Compressed air works a disc brake on each of the three spindles of a tilting rotary table for mills, and this part houses its ring piston and carries the spindle's rear bearing. From the strap plate that it is screwed against, in a 300 mm bore with eight M8 threads on 280 mm, the disc's screw heads turn up to 8.5 mm in, the bearing's 125 mm outer ring, in line with the front bearing, or its spacer begins at 16.2 mm, the piston, 256 mm outside and 146 mm inside, rests at 23.2 mm, and a seal cap with six M6 screws on 142 mm sits at 46.2 mm. Air at 6.9 bar, at most 8.3, comes through the bore's wall at 13.2 mm, pushes with up to 28.8 kN and at one spindle goes on to an outlet opposite; 150 are needed a year.

Piston room, bearing seat and housing cover make one thick round body, which I cast in grey iron in sand and then turn. The outside, 299.97 mm, and the bearing's seat are ground in one holding, so the rear bearing lies in line with the front one.

The bearing sits within the hub that guides the piston's bore, with 10.5 mm of iron between them. It can so begin 7 mm ahead of the piston's rest, which keeps the spindle short.

Air enters a shallow gallery round the outside, between two O-rings. It reaches the piston from any side and can pass on to the outlet opposite. A slanted 3.3 mm hole leads from there into a cast gutter behind the piston. The gutter is 8 mm deep and spreads the air over most of the piston while that still rests on the floor.

The floor is 23 mm thick, 15 behind the gutter. Each of the eight screws takes 28.8 / 8 = 3.6 kN.

The part in FreeCAD (millimetres):

```python
"""Brake cylinder. Closes the housing, guides the ring piston and carries the rear bearing."""

import FreeCAD as App
import Part
from FreeCAD import Vector
from math import cos, radians, sin, tan

SLIP, TIGHT = 0.03, 0.03  # clearance of a pilot and interference of a bearing seat, on the diameter
BREAK, LEAD_IN = 0.5, 1.5  # chamfers on cut edges, and where a seal or bearing enters
DRILL_POINT = 118
CYLINDER_SUNK = 11
REAR_BEARING, REAR_U = (90, 125, 23), 177  # taper roller 32918
BRAKE_U = 160
FLOOR_U = 184
BACK_U = 207
CYLINDER_D = 300
CYLINDER_CIRCLE = 280
CYLINDER_LAND = 39.5
PISTON_D = 256
PISTON_BORE = 146
STRAP_T = 0.76
CYLINDER_U = BRAKE_U + STRAP_T
CAP_CIRCLE = 142
HUB_U = 172
GROOVE_W = 4
GROOVE_DEEP = 2.4
THIN_W = 2.7
THIN_DEEP = 1.5
GUTTER = (77, 124, 8)
PISTON_PLAY = 0.12
GALLERY_RINGS = (166, 187)
GALLERY = (171, 182)
AIR_U = 178
AIR_SLANT = 21
AIR_SPOT = (5, 3)  # spot face in the gallery's floor, square to the slanted air hole
REAR_SEAT = REAR_BEARING[1] - TIGHT
CYLINDER_T = BACK_U - CYLINDER_U
PITCH = {3: 0.5, 4: 0.7, 5: 0.8, 6: 1, 8: 1.25, 10: 1.5, 12: 1.75, 16: 2, 24: 3}
CLEAR = {3: 3.4, 4: 4.5, 5: 5.5, 6: 6.6, 8: 9, 10: 11, 12: 13.5, 16: 17.5}
CAP_HEAD = {3: (5.5, 2.5), 4: (7, 3), 5: (8.5, 4), 6: (10, 5), 8: (13, 6), 10: (16, 8), 12: (18, 10), 16: (24, 14)}


def polar(r, angle):
    return r * cos(radians(angle)), r * sin(radians(angle))


def circle(d, count, z=0, start=0):
    return [App.Placement(Vector(*polar(d / 2, start + 360 * k / count), z), App.Rotation()) for k in range(count)]


CYLINDER_HOLES = circle(CYLINDER_CIRCLE, 8, CYLINDER_T, 22.5)
CAP_HOLES = circle(CAP_CIRCLE, 6, CYLINDER_T)
AIR_HOLE = App.Placement(Vector(CYLINDER_D / 2, 0, AIR_U - CYLINDER_U), App.Rotation(Vector(0, 1, 0), 90 + AIR_SLANT))  # from the gallery to the room behind the piston


def turned(*points):
    """A profile of (radius, z), revolved about z; a third number chamfers that corner."""
    corners = []
    for i, (r, z, *size) in enumerate(points):
        corner = Vector(r, 0, z)
        if size:
            for near in (points[i - 1], points[(i + 1) % len(points)]):
                along = (Vector(near[0], 0, near[1]) - corner).normalize()
                corners.append(corner + along * size[0])
        else:
            corners.append(corner)
    profile = Part.Face(Part.makePolygon(corners + corners[:1]))
    return profile.revolve(Vector(0, 0, 0), Vector(0, 0, 1), 360)


def ring(bore, outside, z0, z1):
    return turned((bore / 2, z0), (outside / 2, z0), (outside / 2, z1), (bore / 2, z1))


def o_ring_groove(d, z):
    return ring(d - 2 * GROOVE_DEEP, d + 1, z - GROOVE_W / 2, z + GROOVE_W / 2)


def drill(places, d, depth):
    hole = Part.makeCylinder(d / 2, depth, Vector(0, 0, -depth))
    return [hole.transformed(p.toMatrix()) for p in places]


def tap(places, size, depth):
    """A blind thread; the core hole goes two pitches further and ends in the drill's point."""
    pitch = PITCH[size]
    core, floor = round(size - pitch, 1) / 2, -depth - 2 * pitch
    hole = turned((0, 0), (size / 2, 0), (size / 2, -depth), (core, -depth - pitch / 2), (core, floor), (0, floor - core / tan(radians(DRILL_POINT / 2))))
    return [hole.transformed(p.toMatrix()) for p in places]


def air_gutter():
    """The cast room behind the piston."""
    inner, outer, deep = GUTTER
    floor = FLOOR_U - CYLINDER_U
    gutter = turned((inner, floor), (outer, floor), (outer - 0.5, floor + deep), (inner + 0.5, floor + deep))
    return gutter.makeFillet(3, [e for e in gutter.Edges if e.CenterOfMass.z > floor + deep - 0.01])


z = lambda u: u - CYLINDER_U
outer, wall, hub, seat, back = (CYLINDER_D - SLIP) / 2, PISTON_D / 2, (PISTON_BORE - PISTON_PLAY) / 2, REAR_SEAT / 2, CYLINDER_T
cylinder = turned((wall + 0.8, 0), (outer, 0, 1), (outer, CYLINDER_LAND), (outer - 0.5, CYLINDER_LAND + 0.5), (outer - 0.5, back, BREAK), (seat + THIN_W, back),
                  (seat + THIN_W, back - THIN_DEEP), (seat, back - THIN_DEEP, 0.3), (seat, z(REAR_U)), (seat - 4.5, z(REAR_U), BREAK), (seat - 4.5, z(HUB_U)),
                  (hub, z(HUB_U), LEAD_IN), (hub, z(FLOOR_U)), (wall, z(FLOOR_U)), (wall, 2))
cylinder = cylinder.cut(air_gutter())
for u in GALLERY_RINGS:
    cylinder = cylinder.cut(o_ring_groove(CYLINDER_D, z(u)))
cylinder = cylinder.cut(ring(CYLINDER_D - 3, CYLINDER_D + 1, *map(z, GALLERY)))
cylinder = cylinder.cut(drill([AIR_HOLE], *AIR_SPOT))
cylinder = cylinder.cut(drill([AIR_HOLE], 3.3, 30))
cylinder = cylinder.cut(drill(CYLINDER_HOLES, CLEAR[8], back))
cylinder = cylinder.cut(drill(CYLINDER_HOLES, CAP_HEAD[8][0] + 1, CYLINDER_SUNK))
cylinder = cylinder.cut(tap(CAP_HOLES, 6, 11))

result = cylinder
Part.show(result)
```
